The fast stage of a planetary reducer needs a carrier that turns at 600 rpm in grease and passes up to 24 N·m, reversing, to the next sun. It should find its own centre between its planets. Datum: the rear face of the second-stage carrier, positive toward the motor.

1. The housing floor lies at +25.5 mm, at the bottom of a Ø69 recess that starts at +23.5 mm. A bronze disc, Ø68 and 0.76 mm thick, with a 34.4 mm bore, runs at each end of this part.
2. Three planets, Ø29 over the tips and 12 mm wide, from +8.1 mm, on a 22.5 mm radius. They run on needles on Ø10 pins. With washers each is 12.9 mm wide.
3. Ring gear tips: Ø70.4.
4. The driving sun, Ø20, comes from the motor side, on a Ø25 hub that starts at +22 mm.
5. The driven sun ends in 18 involute splines, module 1.25, Ø23.5, from -3 to +7.3 mm.
6. The second carrier has a Ø34.4 opening.

Yearly need: 600.

Self-centring rules out a bearing. The part floats on its three planets, and the two discs hold it endways. At 23.5 mm long plus two discs of 0.76 mm, it has 0.48 mm of float in the 25.5 mm space.

It is a one-piece cage turned from 42CrMo4 bar, with a 6.5 mm plate in front and a 3.8 mm one behind, so each pin is held at both ends. Each pin takes only 24 / (3 × 0.0225) = 360 N. Windows 35 mm wide and 13.2 mm high are milled from the side for the planets. The outside is Ø68, which leaves 1.2 mm to the ring's tips and 0.5 mm to the wall of the housing's recess, which the rear end enters by 1 mm.

A Ø34 boss, 4 mm long, reaches into the second carrier's opening. It centres the front disc and lengthens the spline to 10.5 mm. The spline is broached right through the boss and plate. A Ø30 throat at the rear lets the driving sun in with room to spare, and clears the sun's hub by 2.5 mm a side.

The part in build123d (millimetres):

```python
"""First carrier. z = 0 is the front of its plate, at +1 mm from the second carrier's rear face; z points to the motor."""

from collections import namedtuple
from math import acos, cos, degrees, pi, radians, sin, tan
from build123d import *

Tapped = namedtuple("Tapped", "d pitch depth drilled")
Screw = namedtuple("Screw", "d pitch length head_d key clear_d sink_d sink")
Ring = namedtuple("Ring", "bore d width")
Key = namedtuple("Key", "width height length seat hub")
Stage = namedtuple("Stage", "module sun planet face cage washer_d carrier_d plate length window_w window_r throat_d")
Bevel = namedtuple("Bevel", "bore key hand hub_d end")
lead_in = 0.5
edge_break = 0.3
cone_grip = 0.02
press_grip, gear_grip = 0.03, 0.04  # pins, suns, ring gear and dowels; bevel gears; all with retaining compound
key_grip = 0.02
relief_w, relief_depth = 2, 0.3
drill_point = 140
end_screw = Screw(8, 1.25, 20, 17.92, 5, 9, 17.92, 0)  # ISO 10642
taper_bearing = Ring(40, 68, 19)
middle_seal = Ring(60, 75, 8)
pinion_key = Key(10, 8, 22, 5, 3.3)  # DIN 6885 AB
gear_keys = (0, 180)
end_shim_t = 1
bevel_front = 37
pinion = Bevel(38, pinion_key, 1, middle_seal.bore, 60)  # its hub is the track of the middle seal
end_screw_r = 10
end_hole = Tapped(end_screw.d, end_screw.pitch, 14, 17)
rear_cup_x = 88
planets = 3
pressure_angle = 20
stages = [Stage(1, 18, 27, 12, Ring(10, 14, 10), 20, 68, 6.5, 23.5, 35, 4.5, 30),
          Stage(1.25, 18, 27, 16, Ring(12, 16, 13), 24, 86, 7.5, 29.5, 43, 5, 34.4),
          Stage(1.25, 24, 24, 25, Ring(15, 19, 24), 23, 86, 8, 39.5, 40, 5, 34.4)]
first, second, third = stages
side_gap = 0.6
window_floor = 7
window_lead = 1  # a chamfer on each plate leads the planet in
pin_step, pin_head = 1.5, 0.25  # a side: the shoulder that stops a pin on the front plate, and the head that lets its raceway pass the rear plate freely
carrier_boss_d, carrier_boss_l, carrier_shoulder_d, carrier_shoulder_l = 34, 4, 52, 1
spline_stub, spline_depth = 0.4, 0.5  # modules above and below the pitch circle
third_x = rear_cup_x + taper_bearing.width + carrier_shoulder_l


def orbit(s):
    return s.module * (s.sun + s.planet) / 2


def window_h(s):
    return s.face + 2 * side_gap


def polar(r, angle):
    return r * cos(radians(angle)), r * sin(radians(angle))


def circle_of(r, count, start=0):
    return [polar(r, start + k * 360 / count) for k in range(count)]


end_places = circle_of(end_screw_r, 2, 90)


def measured_from(datum, contour):
    return [(d, z - datum, *edge) for d, z, *edge in contour]


journal_d = taper_bearing.bore + cone_grip
pinion_seat_d = pinion.bore + gear_grip


def carrier_outside(s):
    disc = [(s.carrier_d, 0, lead_in), (s.carrier_d, s.length, lead_in)]
    if s is not third:
        return [(carrier_boss_d, -carrier_boss_l, lead_in), (carrier_boss_d, 0)] + disc
    return measured_from(third_x, [(pinion_seat_d, bevel_front + end_shim_t, lead_in), (pinion_seat_d, pinion.end + lead_in), (journal_d, pinion.end + lead_in, edge_break),
                                   (journal_d, third_x - carrier_shoulder_l), (carrier_shoulder_d, third_x - carrier_shoulder_l), (carrier_shoulder_d, third_x)]) + disc


def window_leads(s):
    """Two grooves round the carrier; where they cross a window, their outer flanks chamfer the plates."""
    top, floor = s.carrier_d, s.carrier_d - 2 * window_lead
    return [[(top, z - window_lead), (floor, z), (floor, z + window_lead), (top, z + 2 * window_lead)] for z in (s.plate, s.plate + window_h(s) - window_lead)]


def spline_d(s):
    """Major and minor diameter of the spline on this stage's sun: its own teeth, turned down."""
    return s.module * (s.sun + 2 * spline_stub), s.module * (s.sun - 2 * spline_depth)


def carrier_inside(s):
    throat = [(s.throat_d, s.plate), (s.throat_d, s.length, lead_in)]
    if s is third:
        return [(0, s.plate)] + throat
    minor = spline_d(stages[stages.index(s) + 1])[1]
    return [(minor, -carrier_boss_l, lead_in), (minor, s.plate)] + throat


def pin_seats(s):
    """Diameter of a pin in the front plate and in the rear plate."""
    return s.cage.bore - 2 * pin_step, s.cage.bore + 2 * pin_head


def section(outside, inside=None):
    """Half the section of a turned piece."""
    inside = inside or [(0, outside[0][1]), (0, outside[-1][1])]
    if inside[0][0] == 0 and inside[0][1] > outside[0][1]:
        inside = [(0, outside[0][1])] + inside
    corners = outside + [p for p in inside[::-1] if p not in outside]
    with BuildSketch(Plane.XZ) as half:
        Polygon(*[(d / 2, z) for d, z, *_ in corners], align=None)
        for d, z, edge in (c for c in corners if len(c) == 3):
            corner = half.vertices().sort_by_distance((d / 2, z, 0))[0]
            chamfer(corner, edge) if edge > 0 else fillet(corner, -edge)
    return half.sketch


def band(bore, d, z, width):
    """Half the section of a plain ring or groove."""
    return section([(d, z), (d, z + width)], [(bore, z), (bore, z + width)])


def point_depth(d):
    return d / 2 / tan(radians(drill_point / 2))


def tap_drill(thread):
    return {(5, 0.8): 4.2, (6, 1): 5, (8, 1.25): 6.8, (10, 1.5): 8.5, (12, 1.5): 10.5, (12, 1.75): 10.2}[thread.d, thread.pitch]


def drilled(*steps):
    """A hole that runs down from z = 0 through (diameter, depth) steps and ends in the drill's point."""
    wall, top = [], 0
    for d, depth in steps:
        wall += [(d / 2, -top), (d / 2, -depth)]
        top = depth
    with BuildPart() as hole:
        with BuildSketch(Plane.XZ):
            Polygon((0, 0), *wall, (0, -top - point_depth(d)), align=None)
        revolve(axis=Axis.Z)
    return hole.part


def tapped(thread):
    return drilled((thread.d, thread.depth), (tap_drill(thread), thread.drilled))


def cut(hole, plane, places):
    """Sinks the hole into the piece that is being built, at each place of the plane."""
    with Locations(plane), Locations(*places):
        add(hole, mode=Mode.SUBTRACT)


def cut_from_front(hole, z, places):
    cut(hole, Plane((0, 0, z), x_dir=(1, 0, 0), z_dir=(0, 0, -1)), [(x, -y) for x, y in places])


def involute(module, teeth, r, thinner):
    """Half the angle of a spur tooth at the radius r."""
    alpha = radians(pressure_angle)
    roll = acos(min(module * teeth / 2 * cos(alpha) / r, 1))
    return pi / 2 / teeth - thinner / module / teeth + tan(alpha) - alpha - tan(roll) + roll


def flank(module, teeth, r0, r1, thinner, count=5):
    radii = [r0 + (r1 - r0) * (k / (count - 1)) ** 1.5 for k in range(count)]
    return [(r, degrees(involute(module, teeth, r, thinner))) for r in radii]


def broach_side(module, teeth, minor, major, wider):
    """One flank of an inner tooth space, from just inside the bore to the root."""
    return flank(module, teeth, minor / 2 - 0.05, major / 2, -wider, 4)


def spline_side(s):
    return broach_side(s.module, s.sun, spline_d(s)[1], spline_d(s)[0], 0)


def inner_teeth(side, teeth):
    """The outline of the broach for inner teeth, with a space on +x."""
    step = 360 / teeth
    with BuildSketch() as outline:
        with BuildLine():
            for k in range(teeth):
                Spline(*[polar(r, k * step - a) for r, a in side])
                ThreePointArc(*[polar(side[-1][0], k * step + way * side[-1][1]) for way in (-1, 0, 1)])
                Spline(*[polar(r, k * step + a) for r, a in side[::-1]])
                Line(polar(side[0][0], k * step + side[0][1]), polar(side[0][0], (k + 1) * step - side[0][1]))
        make_face()
    return outline.sketch


def keyway(key, shaft_d, z, angle=0, length=None):
    """A round-ended keyway in the shaft that is being built, so many degrees from +x."""
    with BuildSketch(Plane((*polar(shaft_d / 2 - key.seat, angle), z), x_dir=(0, 0, 1), z_dir=(*polar(1, angle), 0))) as slot:
        SlotOverall(length or key.length, key.width - key_grip)
    extrude(slot.sketch, shaft_d / 2, mode=Mode.SUBTRACT)


s = first

with BuildPart() as part:
    revolve(section(carrier_outside(s), carrier_inside(s)), Axis.Z)
    for groove in window_leads(s):
        revolve(section([(s.carrier_d + 1, z) for _, z in groove[::3]], groove), Axis.Z, mode=Mode.SUBTRACT)
    for x, y in circle_of(1, planets):
        with BuildSketch(Plane((x * window_floor, y * window_floor, s.plate + window_h(s) / 2), x_dir=(-y, x, 0), z_dir=(x, y, 0))):
            RectangleRounded(s.window_w, window_h(s), s.window_r)
        extrude(amount=s.carrier_d / 2, mode=Mode.SUBTRACT)
    foot_d, head_d = pin_seats(s)
    cut(drilled((head_d - press_grip, s.length / 2), (foot_d - press_grip, s.length + carrier_shoulder_l)), Plane.XY.offset(s.length), circle_of(orbit(s), planets))
    if s is third:
        nose = carrier_outside(s)[0][1]
        revolve(band(journal_d - 2 * relief_depth, carrier_shoulder_d, -carrier_shoulder_l - relief_w, relief_w), Axis.Z, mode=Mode.SUBTRACT)
        for angle in gear_keys:
            keyway(pinion_key, pinion.bore, nose, angle, 2 * pinion_key.length)
        cut_from_front(tapped(end_hole), nose, end_places)
    else:
        driven = stages[stages.index(s) + 1]
        extrude(inner_teeth(spline_side(driven), driven.sun), s.plate + 1, both=True, mode=Mode.SUBTRACT)

result = part.part
```
